This is the finger of an air-driven gripper for jars, bottles and wrapped fruit. It has no drive of its own: its holder swings it against the item.

- It must wrap round items 25 to 65 mm across and spring back after a knock.
- Its root fits between two plates 18 mm apart. Two hexagon spacers, 4.75 mm across flats and 18 mm long, fix it there, 18 mm apart in a row. It must also accept them 6 mm apart, to shift the finger sideways by 12 mm.
- From the middle of that row, the tip's centre lies 83.5 mm ahead and 5.8 mm outward. The gripping face leans 13° from straight ahead, inward toward the root.
- Nothing may reach more than 6 mm behind the row.
- Load: up to 52 N at the middle of the gripping face, or 26 N at the tip.
- A soft sleeve is drawn over it from the tip and needs edges to hook behind.
- The mould may have no moving cores. 2,000 a year.

A wedge of two walls joined by hinged ribs bends toward whatever presses on it, so it wraps without a drive. TPU of 98 Shore A is stiff enough to grip and springs back.

The gripping wall is pulled and is 2 mm thick. The outer wall is pushed, so it has 3 mm against buckling. Five ribs at 11.3 mm pitch are 2.6 mm thick in the middle and 1.2 mm at their ends, where they hinge. The open cells behind the wall give the sleeve its edges.

The root is a solid bar, 8.4 mm deep, ending 4.7 mm behind the row. Four hexagonal holes at 6 mm pitch are 0.2 mm under the spacers' size at mid depth, so they grip them and stop them turning.

The mould parts on the middle plane, with 0.5° of draft both ways, and every cell and hole opens along the pull. The sides taper from 18 mm at the root to 14 mm at the tip. A round pad on the middle rib takes an ejector.

The part in CadQuery (millimetres):

```python
"""Finger. Fin-ray finger, drafted both ways from a parting at z = 0.

The origin is the tip's centre, not the row of holes; Y runs along the gripping wall to the root, X outward.
"""

import math
import cadquery as cq

SHEET = 1.9
BUFFER_LENGTH = 9.5
OVERTRAVEL = 0.5  # once the tips have met, the gripper's rod runs on so far and bends each finger 2 mm
CROSS_REACH = 7  # from the rod's end to pivot B, along the rod
B_SPAN = 42
HOLDER_PITCH, HOLDER_LEAN = 24.5, 20  # between the holder's two pivots, B and C, and its angle when closed
CHEEK_FRONT = 28
CHEEK_REACH = 17
ROW_AT, ROW_PITCH, ROW_HOLES = 11.3, 6, 4  # moved out by two holes, each finger adds 12 to the opening
SPACER_FLATS = 4.75
FINGER_DEEP = 18
FINGER_TAPER, TAPER_FROM = 1.5, 77  # each side falls toward the tip
FINGER_REACH = 83.5  # from the row of holes to the tip's centre
PAD_LEAN, WEDGE, TIP_R = 7, 18.5, 1.5
WALL, BACK_WALL = 2, 3  # the gripping wall is pulled and wraps; the outer wall is pushed, and must not buckle
DRAFT, CELL_ROUND = 0.5, 0.4
RIBS, RIB_FIRST, RIB_PITCH = 5, 21.6, 11.3
RIB_NECK, RIB_THICK, NECK_LENGTH, NECK_RAMP = 1.2, 2.6, 4, 1.3  # stiff in the middle, hinged at both walls
EJECTOR_PAD = 4.4  # on one side of the middle rib
SOLID_TIP = 11
ROOT_BAR, ROOT_ROUND = 8.4, 1  # the bar that lies between the two plates
ROOT_FRONT = 3.7  # of which so much lies ahead of its holes
ROOT_HOLE = SPACER_FLATS - 0.2  # hexagonal: grips a spacer and keeps it from turning
RIDGES, RIDGE_FIRST, RIDGE_PITCH = 21, 14, 3.5
RIDGE_HIGH, RIDGE_FOOT, RIDGE_TOP = 0.3, 2.8, 1.8
PAD = 4
TIP_GAP = 0.1  # between the two sleeved tips when closed; under air they press flat on each other
ROD_OUT = SHEET + OVERTRAVEL + BUFFER_LENGTH


def pos(x, y):
    return cq.Location(cq.Vector(x, y, 0))


def turn(angle):
    return cq.Location(cq.Vector(0, 0, 0), cq.Vector(0, 0, 1), angle)


def placed(loc, points):
    return [(loc * pos(x, y)).toTuple()[0][:2] for x, y in points]


def ring(loc, points):
    """The placed points, closed back onto the first."""
    return placed(loc, [*points, points[0]])


LEAN = math.radians(HOLDER_LEAN)
B = cq.Vector(B_SPAN / 2, -ROD_OUT - CROSS_REACH, 0)
C = B + cq.Vector(HOLDER_PITCH * math.cos(LEAN), -HOLDER_PITCH * math.sin(LEAN), 0)
HOLDER = cq.Location((B + C) * 0.5) * turn(-HOLDER_LEAN)
ROW = [((k - (ROW_HOLES - 1) / 2) * ROW_PITCH, -ROW_AT) for k in range(ROW_HOLES)]
AHEAD = cq.Vector(*(HOLDER * pos(0, -ROW_AT - FINGER_REACH)).toTuple()[0])
TIP = AHEAD + cq.Vector(1, -math.tan(LEAN), 0) * (TIP_R + PAD + TIP_GAP / 2 - AHEAD.x)
FINGER = cq.Location(TIP) * turn(-PAD_LEAN)
ROOT = FINGER.inverse * HOLDER  # the holder, seen from the finger
SPINE, BACK = turn(-WEDGE / 2), turn(-WEDGE)  # the finger's middle line and its outer wall
RIBS_AT = [RIB_FIRST + k * RIB_PITCH for k in range(RIBS)]
RIB_MIDDLE = (WALL - BACK_WALL) / 2  # the ribs' middles, beside the finger's middle line


def half_wide(at, grown=0):
    """Half the finger's width at a place on its middle line, with its faces moved out by grown."""
    half = math.radians(WEDGE / 2)
    return (TIP_R + grown) / math.cos(half) + at * math.tan(half)


def half_deep(y):
    return FINGER_DEEP / 2 - (TAPER_FROM - y) * math.tan(math.radians(FINGER_TAPER))


def wedge_outline():
    """The finger's wedge with its round tip and ridged back, running on past the root."""
    r, far = TIP_R, FINGER_REACH + 2 * ROOT_BAR
    back = [(r, 0)]
    for k in range(RIDGES):
        at = RIDGE_FIRST + k * RIDGE_PITCH
        back += [
            (r, at - RIDGE_FOOT / 2),
            (r + RIDGE_HIGH, at - RIDGE_TOP / 2),
            (r + RIDGE_HIGH, at + RIDGE_TOP / 2),
            (r, at + RIDGE_FOOT / 2),
        ]
    outer = placed(BACK, [*back, (r, far)])
    return (
        cq.Workplane("XY")
        .moveTo(-r, 0)
        .threePointArc((0, -r), outer[0])
        .polyline([*outer[1:], (-r, far + ROOT_BAR)], includeCurrent=True)
        .close()
        .val()
    )


def side_view():
    """All that lies between the finger's two sides."""
    near, far = -2 * PAD, FINGER_REACH + 4 * ROOT_BAR
    edge = [(near, half_deep(near)), (TAPER_FROM, half_deep(TAPER_FROM)), (far, half_deep(TAPER_FROM))]
    return (
        cq.Workplane("YZ")
        .polyline([(y, -z) for y, z in edge] + edge[::-1])
        .close()
        .extrude(2 * CHEEK_FRONT, both=True)
    )


def rib_edge(at):
    """One face of a rib about its own middle, from wall to wall: neck, ramp, thick middle, ramp, neck."""
    span = half_wide(at, -(WALL + BACK_WALL) / 2)
    neck = span - min(NECK_LENGTH, 0.55 * span)
    thick = neck - min(NECK_RAMP, 0.3 * span)
    right = [(span + WALL, RIB_NECK / 2), (neck, RIB_NECK / 2), (thick, RIB_THICK / 2)]
    return right + [(-x, y) for x, y in right[::-1]]


def behind(y):
    """All that lies behind a line across the holder."""
    corners = [(-CHEEK_FRONT, 0), (CHEEK_FRONT, 0), (CHEEK_FRONT, CHEEK_FRONT), (-CHEEK_FRONT, CHEEK_FRONT)]
    return ring(ROOT * pos(0, y), corners)


def finger_outline():
    root_corners = cq.selectors.BoxSelector((-10, 82, -1), (50, 120, 1))  # past the last ridge
    return (
        cq.Sketch()
        .face(wedge_outline())
        .polygon(behind(-ROW_AT - ROOT_FRONT + ROOT_BAR), mode="s")
        .vertices(root_corners)
        .fillet(ROOT_ROUND)
    )


def finger_cells():
    """The open cells between the two walls; the last is a slot between the root rib and the screw bar."""
    far = FINGER_REACH + ROOT_BAR
    inside = [(half_wide(at, -BACK_WALL), at) for at in (SOLID_TIP, far)]
    inside += [(-half_wide(at, -WALL), at) for at in (far, SOLID_TIP)]
    cells = cq.Sketch().polygon(ring(SPINE, inside))
    for at in RIBS_AT:
        rib = rib_edge(at) + [(-x, -y) for x, y in rib_edge(at)]
        cells = cells.polygon(ring(SPINE * pos(RIB_MIDDLE, at), rib), mode="s")
    face = [(-x, -y) for x, y in rib_edge(RIBS_AT[-1] + RIB_PITCH)]
    root_rib = face + [(face[-1][0], RIB_NECK / 2), (face[0][0], RIB_NECK / 2)]
    return (
        cells.polygon(ring(ROOT * pos(RIB_MIDDLE, -CHEEK_REACH), root_rib), mode="s")
        .polygon(behind(-ROW_AT - ROOT_FRONT), mode="s")
        .vertices()
        .fillet(CELL_ROUND)
    )


# cells and holes are widest at the finger's sides and narrow toward the parting
side = cq.Workplane("XY", origin=(0, 0, FINGER_DEEP / 2))
cells = side.placeSketch(finger_cells()).extrude(-FINGER_DEEP / 2, taper=DRAFT)

hole_mouth = ROOT_HOLE + FINGER_DEEP * math.tan(math.radians(DRAFT))  # over the flats
hexagons = (
    cq.Workplane("XY", origin=(0, 0, FINGER_DEEP / 2))
    .pushPoints([ROOT * pos(x, y) * turn(30) for x, y in ROW])
    .polygon(6, hole_mouth / math.cos(math.radians(30)))
    .extrude(-FINGER_DEEP / 2, taper=DRAFT)
)

half = (
    cq.Workplane("XY")
    .placeSketch(finger_outline())
    .extrude(FINGER_DEEP / 2, taper=DRAFT)
    .cut(cells)
    .cut(hexagons)
)

ejector_pad = (
    cq.Workplane("XY")
    .pushPoints(placed(SPINE, [(RIB_MIDDLE, RIBS_AT[RIBS // 2])]))
    .circle(EJECTOR_PAD / 2)
    .extrude(FINGER_DEEP / 2, taper=DRAFT)
)

result = half.union(half.mirror("XY")).union(ejector_pad).intersect(side_view())
```
